Please design a cover for the rear axle bolts of a child's tricycle. It keeps water out of the wheel bearing and small fingers off the bolt.

Datum: the hub's outer face. The hub is hard nylon, 33.8 mm across. Its bore is 28.6 mm at the mouth and narrows by 1° a side; from 3.5 to 6.5 mm deep there is a groove of 29.8 mm. The bolt's head, 20.8 mm over its corners, sticks out 0.5 mm past the datum. The hub turns and the bolt doesn't, so they must not rub on your part. The bearing starts 9 mm deep.

It has to go on by hand and come off again for service. Nothing loads it but knocks. 800 a year, two for each tricycle.

Because the hub is hard, the cap has to be the part that gives. I mould it in TPE, a rubbery plastic, which snaps in by hand and can be prised out many times.

A skirt reaches 6 mm into the bore, 3 mm short of the bearing. Its barb is 29.7 mm across, so it squeezes by about half a millimetre a side at the 28.6 mm mouth and opens again in the groove. The skirt's end tapers to lead it in. The soft barb can also be stripped from the mould, which then needs no slides.

Outside, a 34 mm flange just covers the hub's face, and its low dome stands 3.5 mm high with a thin edge that gives fingers little to catch. The top is 2 mm thick, which leaves at least 0.8 mm over the bolt's head, and the skirt clears the head's corners by more than 2 mm.

The model, in FreeCAD:

```python
"""Hub cap."""

import math
import FreeCAD as App
import Part
from FreeCAD import Vector

def tan(a): return math.tan(math.radians(a))


BEARING_D = 28
BEARING_W = 8
BEARING_AT = 13
PRESS = 0.08
HUB_HALF, SEAT_R = 30, (BEARING_D - PRESS) / 2
BEARING_FACE, HUB_DRAFT, LEAD_IN = BEARING_AT + BEARING_W, 1, 0.2
MOUTH_R = SEAT_R + LEAD_IN + (HUB_HALF - BEARING_FACE - LEAD_IN) * tan(HUB_DRAFT)
CAP_D, CAP_H, CAP_SKIRT, CAP_WALL = 34, 3.5, 6, 2
BARB = 0.6
BARB_AT = 3.5

outer = MOUTH_R - BARB_AT * tan(HUB_DRAFT)
inner, crest = outer - 0.7 * CAP_WALL, outer + BARB

profile = [
    (0, CAP_H), (CAP_D / 2 - 2.5, CAP_H - 0.4), (CAP_D / 2 - 0.1, CAP_H - 1.6), (CAP_D / 2, 0), (outer, 0),
    (outer, -BARB_AT), (crest, -BARB_AT - BARB / 2), (outer - 0.4, -CAP_SKIRT), (inner + 0.2, -CAP_SKIRT),
    (inner, CAP_H - 2.2), (0, CAP_H - CAP_WALL),
]
points = [Vector(r, 0, z) for r, z in profile]
face = Part.Face(Part.makePolygon(points + points[:1]))

result = face.revolve(Vector(0, 0, 0), Vector(0, 0, 1), 360)
Part.show(result)
```
